Job: carry the payload and the magnet ring of an outside-rotor gimbal motor, and join both to its hub. Zero is where the magnets' ends rest on this part; plus is toward the payload.

- Steel ring: 88.2 mm bore from 0 to 6 mm, its wall 0.9 mm thick.
- Magnets: 42, evenly spaced, 4.5 mm wide and 2.2 mm thick, from 0 to -15 mm against an 86.4 mm bore. They pull each other sideways while the glue sets.
- Hub: 38.4 mm collar ending at 4.5 mm; six M3 threads on a 29 mm circle; a 2 mm pin on that circle, 30° from a screw, stands out 2 mm.
- Payload: face at 12 mm, six M4 screws on a 48 mm circle, 37 mm spigot up to 4 mm long.
- Fixed bearing housing and coils: up to 2 mm, between 42 and 78 mm diameter.

Loads are 49 N sideways at the payload face and 4.11 N m. It may reach 80 °C. Quantity: 1,500 yearly.

The payload's path is short and thick, and the rest can be thin. A 56 mm boss takes the payload's screws and passes the load to the hub through a 3.5 mm floor with six countersunk M3 screws. Their heads lie below the floor of the 37 mm register, clear of the spigot. The M4 holes have 6 mm of full thread and stay blind, so no screw can reach the fixed bearing housing under them. Only 0.8 mm of metal is left below, and an ordinary drill's 1 mm point would break through it, so a flat-bottomed drill must finish them.

Outside the boss a 1.2 mm web with six ribs, 2.5 mm wide, carries only the ring and magnets, and their torque. The ribs clear the coils by 1 mm.

A comb of fingers, 6 mm long and 0.9 mm thick, spaces the magnets in 4.6 mm gaps that widen at the tips.

The plate is turned from 6061-T6 bar, and comb and ribs are milled. Its rim is 88.15 mm, for bonding: at 80 °C aluminium outgrows steel by 0.06 mm here, and a press fit would add that to the stress in the ring's thin wall.

CAD program (CadQuery, mm):

```python
"""End plate."""

import math
import cadquery as cq

MOTOR_L = 37
RIM_L = 31  # from the base face to the far edge of the rotor ring
LEAD_IN = 0.3
SLIP = 0.04  # play of a pilot
TAP_DRILL = {2: 1.6, 2.5: 2.05, 3: 2.5, 4: 3.3}
PITCH = {2: 0.4, 2.5: 0.45, 3: 0.5, 4: 0.7}
TAP_LEAD = 1.5  # pitches of a bottoming tap that cut no full thread
TAP_ROOM = 1.7  # pitches of drilled hole under the tap's tip
TAP_CHAMFER = 0.1
BASE_T = 8
SCREWS = 6
SCREW_CLEAR = 3.4
DOWEL_L = 6
DOWEL_SLIP_D = 2.1
DOWEL_ROOM = 0.6
ABUTMENT_D = 38.4  # of the hub's collar
COLLAR_T = 2
HUB_COLLAR_D = ABUTMENT_D
HUB_SCREW_PCD = 29
HUB_DOWEL_ANGLE = 30
HUB_DOWEL_DEPTH = 4
RING_SEAT_D = 88.2
RING_GLUE = 0.05  # play of the end plate's bonded seat: the aluminium grows 0.06 more than the steel at 80 C
POLES = 42
MAGNET_L = 15
PLATE_T, PLATE_WEB, PLATE_RIM_ID = 3, 1.2, 84.4
BOSS_D, BOSS_CHAMFER = 56, 0.5
REGISTER_D, REGISTER_DEPTH, PLATE_BORE_D = 37, 4, 20
PLATE_OD, HUB_SEAT_D, HUB_SEAT_DEPTH = RING_SEAT_D - RING_GLUE, HUB_COLLAR_D + SLIP, 1.5
LOAD_M, LOAD_PCD, LOAD_THREAD, LOAD_ANGLE = 4, 48, 6, 30  # full thread for the payload's screws, 1.5 d
LOAD_DEPTH = LOAD_THREAD + TAP_LEAD * PITCH[LOAD_M]
PLATE_DOWEL_HOLE = DOWEL_L - HUB_DOWEL_DEPTH + DOWEL_ROOM / 2  # blind, so that the pin is captive
SINK_D = 6.9
FINGER_L, FINGER_OD, FINGER_GAP, FINGER_LEAD_IN = 6, 86.2, 4.6, 0.5
RIBS, RIB_W, RIB_ID, RIB_OD, RIB_R = 6, 2.5, 56, 84, 4.5
STACK_Z = BASE_T + COLLAR_T
PLATE_Z = STACK_Z + MAGNET_L
PLATE_L, PLATE_RIM_L = MOTOR_L - PLATE_Z, RIM_L - PLATE_Z
PLATE_INSIDE = PLATE_RIM_L - PLATE_T


def polar(r, degrees):
    return r * math.cos(math.radians(degrees)), r * math.sin(math.radians(degrees))


def face_at(z, up):
    """A workplane to drill from: its normal points along +Z if up is 1, along -Z if it is -1."""
    return cq.Workplane(cq.Plane(origin=(0, 0, z), xDir=(1, 0, 0), normal=(0, 0, up)))


def around(part, count):
    """Copies of a part, turned about the axis."""
    return cq.Workplane("XY").polarArray(0, 0, 360, count).eachpoint(lambda loc: part.val().moved(loc))


def drilled_depth(m, thread):
    return round(thread + TAP_ROOM * PITCH[m], 1)


def finger_gap():
    """The room for the magnet on +X, which widens at the fingers' tips."""
    side = [(FINGER_GAP / 2, 0), (FINGER_GAP / 2, FINGER_LEAD_IN - FINGER_L), (FINGER_GAP / 2 + FINGER_LEAD_IN, -FINGER_L)]
    return (
        cq.Workplane("YZ", origin=(FINGER_OD / 2, 0, 0))
        .polyline(side + [(-y, z) for y, z in side[::-1]])
        .close()
        .extrude(FINGER_GAP / 2, both=True)
    )


def rib_pocket():
    """The pocket on +X, between two ribs."""
    inner, outer = RIB_ID / 2, RIB_OD / 2
    inner_angle, outer_angle = (180 / RIBS - math.degrees(math.asin(RIB_W / 2 / r)) for r in (inner, outer))
    return (
        cq.Workplane("XY", origin=(0, 0, PLATE_INSIDE))
        .moveTo(*polar(inner, -inner_angle))
        .lineTo(*polar(outer, -outer_angle))
        .threePointArc((outer, 0), polar(outer, outer_angle))
        .lineTo(*polar(inner, inner_angle))
        .threePointArc((inner, 0), polar(inner, -inner_angle))
        .close()
        .extrude(PLATE_T - PLATE_WEB)
        .edges("|Z")
        .fillet(RIB_R)
    )


register_z = PLATE_L - REGISTER_DEPTH
seat_z = PLATE_INSIDE + HUB_SEAT_DEPTH
profile = [
    (PLATE_RIM_ID / 2, 0),
    (PLATE_OD / 2 - LEAD_IN, 0),
    (PLATE_OD / 2, LEAD_IN),
    (PLATE_OD / 2, PLATE_RIM_L - LEAD_IN),
    (PLATE_OD / 2 - LEAD_IN, PLATE_RIM_L),
    (BOSS_D / 2, PLATE_RIM_L),
    (BOSS_D / 2, PLATE_L - BOSS_CHAMFER),
    (BOSS_D / 2 - BOSS_CHAMFER, PLATE_L),
    (REGISTER_D / 2 + LEAD_IN, PLATE_L),
    (REGISTER_D / 2, PLATE_L - LEAD_IN),
    (REGISTER_D / 2, register_z),
    (PLATE_BORE_D / 2 + LEAD_IN, register_z),
    (PLATE_BORE_D / 2, register_z - LEAD_IN),
    (PLATE_BORE_D / 2, seat_z),
    (HUB_SEAT_D / 2, seat_z),
    (HUB_SEAT_D / 2, PLATE_INSIDE + LEAD_IN),
    (HUB_SEAT_D / 2 + LEAD_IN, PLATE_INSIDE),
    (PLATE_RIM_ID / 2, PLATE_INSIDE),
]
plate = cq.Workplane("XZ").polyline(profile).close().revolve(360, (0, 0, 0), (0, 1, 0))

# comb that spaces the magnets and keeps them upright
comb = (
    cq.Workplane("XY")
    .circle(FINGER_OD / 2)
    .circle(PLATE_RIM_ID / 2)
    .extrude(-FINGER_L)
    .cut(around(finger_gap(), POLES))
)
plate = plate.union(comb)

plate = plate.cut(around(rib_pocket(), RIBS))  # between the ribs

plate = (
    plate.copyWorkplane(face_at(register_z, 1))
    .polarArray(HUB_SCREW_PCD / 2, 0, 360, SCREWS)
    .cskHole(SCREW_CLEAR, SINK_D, 90, PLATE_L)
)
plate = (
    plate.copyWorkplane(face_at(seat_z, -1))
    .pushPoints([polar(HUB_SCREW_PCD / 2, -HUB_DOWEL_ANGLE)])
    .cskHole(DOWEL_SLIP_D, DOWEL_SLIP_D + 2 * LEAD_IN, 90, PLATE_DOWEL_HOLE)
)
# tapped holes, with the drilled holes under them
plate = (
    plate.copyWorkplane(face_at(PLATE_L, 1))
    .polarArray(LOAD_PCD / 2, LOAD_ANGLE, 360, SCREWS)
    .cskHole(LOAD_M, LOAD_M + 2 * TAP_CHAMFER, 90, LOAD_DEPTH)
    .polarArray(LOAD_PCD / 2, LOAD_ANGLE, 360, SCREWS)
    .hole(TAP_DRILL[LOAD_M], drilled_depth(LOAD_M, LOAD_DEPTH))
)

result = plate
```
